Cutting jaw for a large hand-operated bolt cutter. Two jaws face each other in each tool, so 20,000 a year; one piece should serve both sides.

Datum: the jaw's pivot axis, in the shut position, with +y towards the tips and the other jaw on the −x side.
- Pivot shank 19.85 mm at (0, 0), between two straps that cover 22 mm either side of the pivot line. Their gap is set at assembly.
- The edges meet on x = −35, with at least 35 mm of edge clear of the straps.
- Tail bolt shank 12.85 mm at (7.3, −130), in slots 16.3 mm wide with 17 mm of room round the axis.
- A 10 × 16 mm roller at (−35, 0) lies half in each jaw and keeps them in step.
- Opening stops when the two tails touch, with their bolts 30 mm apart.
- Load: 90 kN on the edge at y = 29, from rod at 40 HRC; 20 kN at the tail.
- Edges are reground in service and must still meet. Wet, gritty sites.

The edge must be much harder than 40 HRC rod, while the body takes 110 kN at its pivot without cracking. I drop forge 42CrMo4, temper the body to 40 HRC and induction harden the wedge to 56 HRC.

Thickness is 16 mm, which runs in the 16.3 mm slots. Bearing at the 20 mm bore is 110,000 / (20 × 16) = 344 MPa. The shape is symmetrical about its middle plane, so the same piece turned over makes the other jaw. The sides have 5° of draft, and each face has a shallow oval panel.

The edge is a 75° wedge with a 0.4 mm land. After about 6.5 mm each bevel eases to 25°, which leaves more steel close behind the edge than one flat 25° bevel would. The edge runs out to y = 64, 42 mm clear of the straps. Below y = 17 the inner side stands 0.8 mm back, so the heels don't meet first after regrinding.

The tail eye has a 15 mm radius, which makes the opening stop. A 10.2 mm notch takes the roller.

CAD program (CadQuery, mm):

```python
"""Jaw."""

from math import atan2, cos, degrees, hypot, radians, tan
import cadquery as cq

NOSE = 64  # jaw bolts to the tips
PIVOT_X = 35  # jaw bolts from the middle
TAIL_X, TAIL_DROP = 42, 130  # tail bolts from the middle, and below the jaw bolts
TOGGLE = 12.5  # centre bolt below the tail bolts
LUG_ANGLE = 1.4  # what each handle has left to close
ARM, RISE = hypot(TAIL_X, TOGGLE), atan2(TOGGLE, TAIL_X)
AJAR = degrees((ARM * cos(RISE - radians(LUG_ANGLE)) - TAIL_X) / TAIL_DROP)  # what each jaw has left to close
DRAFT = 5
EDGE_R = 1.5
JAW_BORE, PIVOT_BORE = 20, 13  # for shoulders over M16 and M10, paired as in ISO 7379
JAW_T = 16
EDGE_GAP, LAND = 0.02, 0.4
EDGE_X = EDGE_GAP / 2 - PIVOT_X
EDGE_ROOT, RUN_OUT = 16, 3  # under the straps the bevels sweep out round this radius
HEEL_RELIEF, HEEL_TO, HEEL_L, HEEL_R = 0.8, EDGE_ROOT + 1, 20, 3  # the heels stand back, so that worn edges can still be closed
WEDGE, BACK_ANGLE, BEVEL_W, NOSE_DRAFT = 75, 25, 12.5, 15
FACETS = [(JAW_T / 2 - BEVEL_W * tan(radians(BACK_ANGLE)), BACK_ANGLE), (LAND / 2, WEDGE / 2)]  # height over the edge, and slope
TAIL = (cq.Location((0, 0, 0), (0, 0, 1), AJAR) * cq.Location((TAIL_X - PIVOT_X, -TAIL_DROP, 0))).toTuple()[0][:2]
TAIL_R, TAIL_BLEND = 15, 4  # the eyes meet when the jaws are wide open
JAW_BACK, BACK_R, TIP_R = [(23, -5), (11, 36), (-21, NOSE)], 60, 8  # arc from the widest place to the tip
JAW_WAIST = [(-6, -TAIL_DROP), (17, -TAIL_DROP)]
PANEL_AT, PANEL_L, PANEL_W, PANEL_DEPTH, PANEL_DRAFT = (0.5, -65), 47, 16, 1.5, 15
NOTCH_D = 10.2


def bevel(land, angle):
    """What one facet takes off the front of a jaw: it rises at angle from height land over the edge, and runs out in a cone."""
    rise, axis = tan(radians(angle)), EDGE_X - RUN_OUT
    low, high = (0, land - RUN_OUT * rise), land + 20 * rise
    section = cq.Sketch().polygon([low, (RUN_OUT + 20, high), (0, high), low])
    root = cq.Workplane("XZ", origin=(axis, EDGE_ROOT, 0))
    run_out = root.placeSketch(section).revolve(90, (0, 0, 0), (0, -1, 0))
    return root.placeSketch(section).extrude(-NOSE).union(run_out)


def jaw_forging(stock=0):
    """The front half of the jaw as forged, with stock on its face and inner edge."""
    inner = EDGE_X - stock - JAW_T / 2 * tan(radians(DRAFT))
    plan = (
        cq.Sketch()
        .segment(JAW_BACK[-1], (inner, NOSE))
        .segment((inner, NOTCH_D / 3))
        .segment((EDGE_X, 0))
        .segment(JAW_WAIST[0])
        .segment(JAW_WAIST[1])
        .segment(JAW_BACK[0])
        .arc(*JAW_BACK)
        .assemble()
        .push([TAIL])
        .circle(TAIL_R)
        .reset()
        .clean()
        .vertices(cq.selectors.BoxSelector((-PIVOT_X, 1 - TAIL_DROP, -1), (PIVOT_X, TAIL_R - TAIL_DROP, 1)))
        .fillet(TAIL_BLEND)
        .reset()
        .vertices(cq.selectors.NearestToPointSelector(JAW_BACK[-1]))
        .fillet(TIP_R)
        .reset()
        .vertices(cq.selectors.NearestToPointSelector(JAW_BACK[0]))
        .fillet(BACK_R)
        .reset()
    )
    slope = tan(radians(NOSE_DRAFT))
    nose = (
        cq.Workplane("YZ")
        .polyline([(NOSE + slope, 0), (NOSE + slope, JAW_T), (NOSE + slope * (1 - JAW_T), JAW_T)])
        .close()
        .extrude(2 * PIVOT_X, both=True)
    )
    panel = (
        cq.Workplane("XY", origin=(*PANEL_AT, JAW_T / 2 + 2))
        .slot2D(PANEL_L, PANEL_W, 90)
        .extrude(-2 - PANEL_DEPTH, taper=PANEL_DRAFT)
        .faces("<Z")
        .edges()
        .fillet(EDGE_R)
    )
    return cq.Workplane("XY").placeSketch(plan).extrude(JAW_T / 2 + stock, taper=DRAFT).cut(nose).cut(panel)


jaw = jaw_forging()
for facet in FACETS:
    jaw = jaw.cut(bevel(*facet))
jaw = jaw.mirror("XY", union=True)

beyond_edge = cq.Workplane("YZ", origin=(EDGE_X, 0, 0)).rect(4 * NOSE, 2 * JAW_T).extrude(-JAW_T)
heel = (
    cq.Workplane("XY", origin=(EDGE_X + HEEL_RELIEF - HEEL_L / 2, HEEL_TO - HEEL_L / 2, 0))
    .box(HEEL_L, HEEL_L, 2 * JAW_T)
    .edges("|Z")
    .fillet(HEEL_R)
)

result = (
    jaw.cut(beyond_edge)
    .cut(heel)
    .copyWorkplane(cq.Workplane("XY", origin=(0, 0, JAW_T)))
    .pushPoints([(0, 0)])
    .hole(JAW_BORE)
    .pushPoints([TAIL])
    .hole(PIVOT_BORE)
    .pushPoints([(-PIVOT_X, 0)])
    .hole(NOTCH_D)
)
```
